This plate carries heat from five bolted-on loads into coolant on a test bench. We need 30 a year. Datum: centre of its underside, x right, y back, z up.

- Two loads, 86 x 48 mm, 360 W each, centred at x ±45, y 57.5; M4 screws at x ±6 and ±84, y 30 and 85.
- Three loads, 16 x 48 mm, 120 W each, centred at x 0 and ±67, y −30; M4 screws at y 0.5 and −60.5.
- All screws reach 9 mm into the plate.
- Two R1/4 taper hose fittings enter the right edge 9 mm deep, at y −67 and 57.5, z 10.
- A 4 mm cover closes the coolant space flush from below, stir welded with a 15.5 mm shoulder.

Coolant is 25% glycol, 1.6 l/min at 3.5 bar. Air must not lodge under the loads.

Thirty a year means milling from plate stock. 6061-T6 stir welds well and conducts well.

The screws need solid lands, so the coolant runs in a U: a 33 mm pass under each row of loads, with a rib between. The holes are blind, 11 mm deep, and at least 4 mm from coolant.

Staggered 4 mm pins hang from the 7 mm heated wall. Their 3.4 mm gaps admit a 3 mm cutter, and half pins on the walls close the lanes beside the short rows. The pins end 0.3 mm short of the cover, which therefore seats on its 8 mm ledge. That ledge is wider than half the weld shoulder.

Cover, 9 mm channel and wall make 20 mm, leaving 3.4 mm of metal above and below each port thread. The 7 mm port bores reach 0.5 mm above the channel roof, so air can leave. Ports and screw holes are cut after welding, because the weld needs solid metal under its tool.

The part in CadQuery (millimetres):

```python
"""Cold plate."""

import math

import cadquery as cq

PLATE_L, PLATE_W = 250, 180
PLATE_T, LID_T, CHANNEL_H = 20, 4, 9  # the channel's roof lies below the top of the ports' bores, so air leaves with the flow
LEDGE = 8
EDGE_BREAK = 0.3
SCREW_D = 4
SCREW_DEPTH = 11
LARGE_L, LARGE_PITCH, LARGE_Y = 86, 90, 57.5
EAR_W = 8
EAR_PITCH_X, EAR_PITCH_Y = LARGE_L - EAR_W, 55
SMALL_PITCH = 67
SMALL_Y = -30
TAB_PITCH = 61
INLET_Y, OUTLET_Y, PORT_Z = -67, LARGE_Y, PLATE_T / 2
PIPE_D = 13.157
PORT_DEPTH = 15
PORT_BORE = 7
TAP_DRILL_D, TAP_DRILL_DEPTH = 11.5, 17.5  # Rp1/4 has a minor diameter of 11.445 +-0.104
PASS_W = 33
TURN_X, RIB_X, POCKET_X, END_X, POCKET_Y = -109, -90, 75, 95, -74
END_R, RIB_R, TURN_R = 8, 5, 16
PIN_D, PIN_PITCH, ROW_PITCH, FIRST_ROW_X = 4, 7.4, 7, -84
ROOT_R = PASS_W / 2 - 2 * PIN_PITCH  # where a half pin meets the wall
TIP_GAP = 0.3  # so that the lid seats on its ledge and cannot rock on the pins
PIN_FIELDS = [(LARGE_Y, 25), (SMALL_Y, 23)]  # middle of the pass, rows


def row(pitch, count, middle=0):
    return [middle + pitch * (i - (count - 1) / 2) for i in range(count)]


LARGE_XS = row(LARGE_PITCH, 2)
SMALL_XS = row(SMALL_PITCH, 3)
EAR_HOLES = [(x, y) for x in row(EAR_PITCH_X, 2) for y in row(EAR_PITCH_Y, 2)]
LARGE_SCREWS = [(middle + x, LARGE_Y + y) for middle in LARGE_XS for x, y in EAR_HOLES]
SMALL_SCREWS = [(x, y) for x in SMALL_XS for y in row(TAB_PITCH, 2, SMALL_Y)]
PINS = [(FIRST_ROW_X + i * ROW_PITCH, y) for middle, rows in PIN_FIELDS for i in range(rows)
        for y in row(PIN_PITCH, 4 - i % 2, middle)]
HALF_PINS = [(FIRST_ROW_X + i * ROW_PITCH, y, angle) for middle, rows in PIN_FIELDS for i in range(1, rows, 2)
             for y, angle in zip(row(PASS_W, 2, middle), (0, 180))]
PASSAGE_L = PLATE_L / 2 - END_X + 2


def channel_corners(grow, rib_r):
    """x, y and radius, anticlockwise."""
    half, end_r, turn_r = PASS_W / 2 + grow, END_R + grow, TURN_R + grow
    turn, rib, pocket, end, front = TURN_X - grow, RIB_X + grow, POCKET_X - grow, END_X + grow, POCKET_Y - grow
    return [(end, LARGE_Y + half, end_r), (turn, LARGE_Y + half, turn_r), (turn, SMALL_Y - half, turn_r),
            (pocket, SMALL_Y - half, rib_r), (pocket, front, end_r), (end, front, end_r), (end, SMALL_Y + half, end_r),
            (rib, SMALL_Y + half, rib_r), (rib, LARGE_Y - half, rib_r), (end, LARGE_Y - half, end_r)]


CHANNEL, SEAT = channel_corners(0, RIB_R), channel_corners(LEDGE, LEDGE)


def rounded_prism(corners, height):
    prism = cq.Workplane("XY").polyline([(x, y) for x, y, _ in corners]).close().extrude(height)
    for x, y, radius in corners:
        prism = prism.edges(cq.selectors.NearestToPointSelector((x, y, height / 2))).fillet(radius)
    return prism


def half_pin(height):  # stands toward +y on a wall along x
    r, foot = PIN_D / 2, PIN_D / 2 + ROOT_R
    bend = ROOT_R * (1 - math.sqrt(0.5))
    return (
        cq.Workplane("XY")
        .moveTo(-foot, 0)
        .lineTo(foot, 0)
        .threePointArc((r + bend, bend), (r, ROOT_R))
        .threePointArc((0, ROOT_R + r), (-r, ROOT_R))
        .threePointArc((-r - bend, bend), (-foot, 0))
        .close()
        .extrude(height)
    )


pin_h = CHANNEL_H - TIP_GAP
pins = cq.Workplane("XY").pushPoints(PINS).circle(PIN_D / 2).extrude(pin_h)
wall_pin = half_pin(pin_h).val()
wall_pins = cq.Workplane("XY").newObject(
    [wall_pin.moved(cq.Location((x, y, 0), (0, 0, 1), angle)) for x, y, angle in HALF_PINS]
)
channel = (
    rounded_prism(CHANNEL, LID_T + CHANNEL_H)
    .cut(pins.translate((0, 0, LID_T + TIP_GAP)))
    .cut(wall_pins.translate((0, 0, LID_T + TIP_GAP)))
)

plate = (
    cq.Workplane("XY")
    .box(PLATE_L, PLATE_W, PLATE_T, centered=(True, True, False))
    .edges("#Z")
    .chamfer(EDGE_BREAK)
    .cut(rounded_prism(SEAT, LID_T))
    .cut(channel)
)

ports = [(INLET_Y, PORT_Z), (OUTLET_Y, PORT_Z)]
plate = (
    plate.copyWorkplane(cq.Workplane("YZ", origin=(PLATE_L / 2, 0, 0)))
    .pushPoints(ports)
    .cboreHole(TAP_DRILL_D, PIPE_D, PORT_DEPTH, TAP_DRILL_DEPTH)  # Rp1/4
    .pushPoints(ports)
    .hole(PORT_BORE, PASSAGE_L)
)

plate = (
    plate.copyWorkplane(cq.Workplane("XY", origin=(0, 0, PLATE_T)))
    .pushPoints(LARGE_SCREWS + SMALL_SCREWS)
    .hole(SCREW_D, SCREW_DEPTH)
)

result = plate
```
